The jaw of a clip-on current transformer holds a loose ferrite arch with a leaf spring above it. This part keeps the ferrite in when the jaw is open and separates it from the mains conductor. Sizes in mm, z up from the ferrite's pole faces, y along the conductor.

- Conductor: up to 16 across, centred at z 2.2.
- Ferrite: opening 18 wide, round-headed, crown at z 11.5 with the jaw shut; 13 along y. It must be able to sink 0.5 before it rests on this part.
- Jaw: inside length 16.1 at its rim and 15.7 at the top; ceiling at z 19. Four notches, 3 wide, at x ±7.2 in its top corners leave the end walls' upper edges free at z 18.7. They reach in to 6.85 from the jaw's middle along y.
- Nothing may reach the pole faces, which must touch those of the lower core.
- Goes in by hand from below, after spring and ferrite. 150,000 a year.

The liner has to fit between conductor and ferrite, so it is a thin arch: 16.2 mm wide inside and 0.7 mm thick. That leaves 0.2 mm to the ferrite at each side and 0.5 mm at the crown, which is the float asked for. Its feet end 0.2 mm above the pole faces. It can only shift upwards, so it never holds the joint open.

Four tongues reach up past the ends of the ferrite to the notches. Each ends in a hook that is to snap over the edge of the jaw's end wall by about 0.4 mm. Shoulders stop 0.2 mm under the ceiling. The tongues are 0.6 to 0.7 mm thick and bend over about 8.8 mm, so the strain is 1.5 × 0.7 × 0.4 / 8.8² = 0.5%, easy for PA6. This flame-retardant grade also insulates.

Tongue and hook are 1.1 mm thick together, and lean in by another 0.1 mm when bent. On the way up they have 7.85 − 6.5 = 1.35 mm beside the ferrite and its spring. The 0.15 mm left over allows for a sintered ferrite 2% oversize, which takes 0.13 mm at each end. Tongues of 0.8 mm, with hooks 0.1 mm longer, would come to 1.4 mm and jam.

The jaw's notches are still too shallow. Inside the end wall they are open for only 7.85 − 6.85 = 1.0 mm, so the bent tongues would strike the ceiling, 0.2 mm too far in, and the hooks could not snap in. The jaw's designer is asked to let the notches reach in to 6.3 mm from the middle, which gives 1.55 mm.

It is moulded, with two slides for the flat ends and the undersides of the hooks.

The model, in CadQuery:

```python
"""Jaw liner. Here z is measured from the transformer's underside; the ferrite's pole faces are at z 29.8 (CORE_FACE)."""

from math import radians, tan
import cadquery as cq

DRAFT = 0.6
SLOPE = tan(radians(DRAFT))
PLAY = 0.2  # between mouldings that move
FIT = 0.1  # between mouldings that stay
BARB = 0.5
CT_W = 29.5
JAW_W = CT_W
JAW_D = 18.5
JAW_TOP = 50
JAW_WALL = 1.2
LINER_T = 0.7
WINDOW = 16.2
WINDOW_Z = 32
TONGUE_T = 0.6  # at the tip; with its hook it has to pass the ferrite's end
NOTCH_X = 7.2
NOTCH_W = 3
NOTCH_Z = 48.5
CORE_FACE = 29.8
LINER_FOOT = CORE_FACE + PLAY  # clears the pole faces wherever its play leaves the liner


def arch(width, centre, depth):
    """A round-headed opening along y that widens by the draft down to the liner's foot."""
    foot = width / 2 + (centre - LINER_FOOT) * SLOPE
    return (
        cq.Workplane("XZ")
        .moveTo(-width / 2, centre)
        .lineTo(-foot, LINER_FOOT)
        .lineTo(foot, LINER_FOOT)
        .lineTo(width / 2, centre)
        .threePointArc((0, centre + width / 2), (-width / 2, centre))
        .close()
        .extrude(depth / 2, both=True)
    )


end, ceiling, top = JAW_D / 2 - JAW_WALL - PLAY - FIT, JAW_TOP - JAW_WALL - PLAY, JAW_TOP - PLAY
outer, inner, lean = NOTCH_X + NOTCH_W / 2, NOTCH_X - NOTCH_W, (ceiling - WINDOW_Z) * SLOPE

# Four tongues reach up past the core; their shoulders stop under the jaw's top.
tongues = (
    cq.Workplane("XZ")
    .polyline([(inner, WINDOW_Z), (outer, WINDOW_Z), (outer - lean, ceiling), (inner + lean, ceiling)])
    .close()
    .extrude(end, both=True)
)
hooks = [(end + BARB, NOTCH_Z), (end + BARB, NOTCH_Z + 0.3), (end, top)]
barbs = (
    cq.Workplane("YZ", origin=(NOTCH_X, 0, 0))
    .polyline(hooks + [(-y, z) for y, z in reversed(hooks)])
    .close()
    .extrude((NOTCH_W - 3 * PLAY) / 2, both=True)
)
gap = (
    cq.Workplane(cq.Plane((0, 0, top), (1, 0, 0), (0, 0, -1)))
    .rect(JAW_W, 2 * (end - TONGUE_T))
    .extrude(top - WINDOW_Z, taper=DRAFT)
)

liner = (
    tongues.union(barbs)
    .mirror("YZ", union=True)
    .cut(gap)
    .union(arch(WINDOW + 2 * LINER_T, WINDOW_Z, 2 * end))
    .cut(arch(WINDOW, WINDOW_Z, JAW_D))
)

result = liner
```
